On a vibrating machine, the M7 nut that holds a coupling hub on a pump's tapered shaft has to be locked, at whatever angle it ends up. The part lies between the hub's end face and the nut, which is 11 mm across flats, on a 7 mm shaft land 0.5 mm long. At the hub's end the 1:8 taper is 8 mm across and grows toward the pump, and the hub's keyway there is 2.4 mm wide with its floor 5.2 mm from the axis; the key itself ends 3.8 mm inside the hub. Yearly need: 20,000.

The washer has to be held by the hub and then hold the nut, so it needs parts that bend both ways. Soft DC01 sheet, 0.5 mm thick, does that; it is stamped in a progressive die and zinc plated against rust.

A 7.1 mm bore centres it on the land. A tongue 2.2 mm wide, bent from a window beside the bore, reaches 1.8 mm into the keyway and stops the washer from turning. It lies 4.15 to 4.65 mm from the axis, between taper and keyway floor, and ends short of the key.

Two prongs, 1.5 mm wide, stand 13 degrees either side of the tongue, and a 2.6 mm tab stands opposite. They are shipped flat. The fitter bends up whichever meets a flat of the nut.

CAD program (OpenSCAD, mm):

```openscad
// Tab washer. The tongue lies over the taper in line with the key, so the hub's keyway keeps the washer from turning.

$fn = 96;

TAB_T = 0.5;
TAB_BORE = 7.1;
TAB_RING_D = 11.8;
TAB_W = 2.6;
TAB_REACH = 8.3;

PRONG_W = 1.5;
PRONG_REACH = 10.6;
PRONG_ANGLE = 13;

// enters the keyway of the coupling's hub
TONGUE_W = 2.2;
TONGUE_L = 1.8;
TONGUE_X = 4.15;
TONGUE_R = 0.25;
TONGUE_GAP = 0.6;
TONGUE_ROOT = TONGUE_X + TAB_T + TONGUE_R;

// Flat as shipped. The user bends the prongs or the tab up against the nut, whichever suits its flats.
module tab_washer_outline() {
    fillet = 0.4;
    offset(r = fillet) offset(delta = -fillet)
    offset(r = -fillet) offset(delta = fillet) {
        circle(d = TAB_RING_D);
        translate([-TAB_REACH, -TAB_W / 2])
            square([TAB_REACH, TAB_W]);
        for (angle = [-PRONG_ANGLE, PRONG_ANGLE])
            rotate(angle)
                translate([0, -PRONG_W / 2])
                    square([PRONG_REACH, PRONG_W]);
    }
}

// The bore, and the window that the tongue is bent from.
module tab_washer_hole() {
    window_w = TONGUE_W + 2 * TONGUE_GAP;
    circle(d = TAB_BORE);
    offset(r = TONGUE_GAP / 2) offset(delta = -TONGUE_GAP / 2)
        translate([0, -window_w / 2])
            square([TONGUE_ROOT, window_w]);
}

function arc(center, r, angles) =
    [for (a = angles) center + r * [cos(a), sin(a)]];

module tongue() {
    outer_r = TONGUE_R + TAB_T;
    inner = TONGUE_X + TAB_T;
    top = TAB_T + TONGUE_L;
    bend = [TONGUE_ROOT, outer_r];
    step = 360 / $fn;

    rotate([90, 0, 0])
        linear_extrude(TONGUE_W, center = true)
            polygon(concat(
                [[TONGUE_X, top]],
                arc(bend, outer_r, [180 : step : 270]),
                [[TONGUE_ROOT + 0.1, 0], [TONGUE_ROOT + 0.1, TAB_T]],
                arc(bend, TONGUE_R, [270 : -step : 180]),
                [[inner, top]]
            ));
}

union() {
    linear_extrude(TAB_T)
        difference() {
            tab_washer_outline();
            tab_washer_hole();
        }
    tongue();
}
```
